We need the plain bearing for the free end of a brush roller in a robot vacuum. The roller's flange face is the datum. A 4 mm steel pin sticks out 6.9 mm from it and turns at 1,100 rpm. The bearing hangs in a slot that is open downward: 12.1 mm wide with a round top centred on the pin, in a wall from 4.5 to 8.4 mm, then slightly wider to 10.4 mm, where a rib ends the room. A support comes up to 6 mm below the axis at 5.4 to 7.4 mm.

The bearing must not turn in the slot, and it drops out with the roller for cleaning. Radial load is 2.5 N in use and 10.5 N in a jam. It runs dry among dust and hair; 300,000 a year.

Dry running against a steel pin points to acetal. Spread evenly over 5 mm of bearing length, 2.5 N would give 2.5 / (4 x 5) = 0.13 MPa. But the wall backs the block only from 4.5 mm, and the running bore ends at 5.2 mm, so the block tips until the load sits 0.7 mm from that end, on about 3 x 0.7 = 2.1 mm. That gives 2.5 / (4 x 2.1) = 0.30 MPa on average, and twice that at the very end. At 0.23 m/s the average makes 0.07 MPa m/s, but the very end 0.14, and the limit of dry acetal is only about 0.1. As drawn, the bore would wear too fast there, so its 4.12 mm must run on to 7 mm from the block's end, past the pin's tip. Less 0.4 mm for the pin's chamfer, the load then sits 2 mm from the end of the contact, on 3 x 2 = 6 mm. That gives 2.5 / (4 x 6) = 0.10 MPa on average and 0.21 MPa at the end, or 0.05 MPa m/s, which acetal can stand without grease. Wear with grit is to be tested.

The outside follows the slot: a 12 mm round top, and a square lower half whose flat sides stop it turning and whose base rests on the support. It is 10 mm long, so it has 0.2 mm free at each end between flange and rib.

As drawn, the bore is 4.12 mm for the first 5 mm, then opens to 4.3 mm and more, so the pin's tip runs free; it must open only from 7 mm. A solid block would sink and pull the bore out of round. A ring-shaped recess 7 mm deep therefore leaves a sleeve of 1.1 to 1.4 mm inside an outer wall that is 1.3 to 1.5 mm at its thinnest. Everything draws along the axis, so a simple two-part mould makes it.

CAD program (FreeCAD, mm):

```python
"""Bearing block. Its end toward the roller lies on z = 0, 0.2 mm from the flange face; z runs along the pin, away from the roller, and y points up."""

import math
import FreeCAD as App
import Part
from FreeCAD import Vector

DRAFT = 0.6  # degrees, on the block's outside


def slope(height, draft=DRAFT):
    return height * math.tan(math.radians(draft))


def peg(d, z0, z1, draft=0):
    """A round feature from its root z0 to its tip z1, d across at the tip."""
    root, axis, high = Vector(0, 0, z0), Vector(0, 0, z1 - z0), abs(z1 - z0)
    if draft:
        return Part.makeCone(d / 2 + slope(high, draft), d / 2, high, root, axis)
    return Part.makeCylinder(d / 2, high, root, axis)


BLOCK_D = 12
BLOCK_L = 10

r0 = BLOCK_D / 2
r1 = r0 - slope(BLOCK_L)

# Round upper half, square lower half
upper = Part.makeCone(r0, r1, BLOCK_L, Vector(0, 0, 0), Vector(0, 0, 1), 180)
lower = Part.makeWedge(-r0, 0, 0, 0, -r1, r0, BLOCK_L, r0, r1, r1)
lower = lower.rotated(Vector(0, 0, 0), Vector(1, 0, 0), 90)
bearing = upper.fuse(lower).removeSplitter()

groove = peg(9, BLOCK_L + 1, 3, draft=1).cut(peg(6.6, 0, BLOCK_L + 2, draft=1))
bearing = bearing.cut(peg(4.12, -1, 6))
bearing = bearing.cut(peg(4.3, BLOCK_L + 1, 5, draft=1))
bearing = bearing.cut(groove)

result = bearing.removeSplitter()
Part.show(result)
```
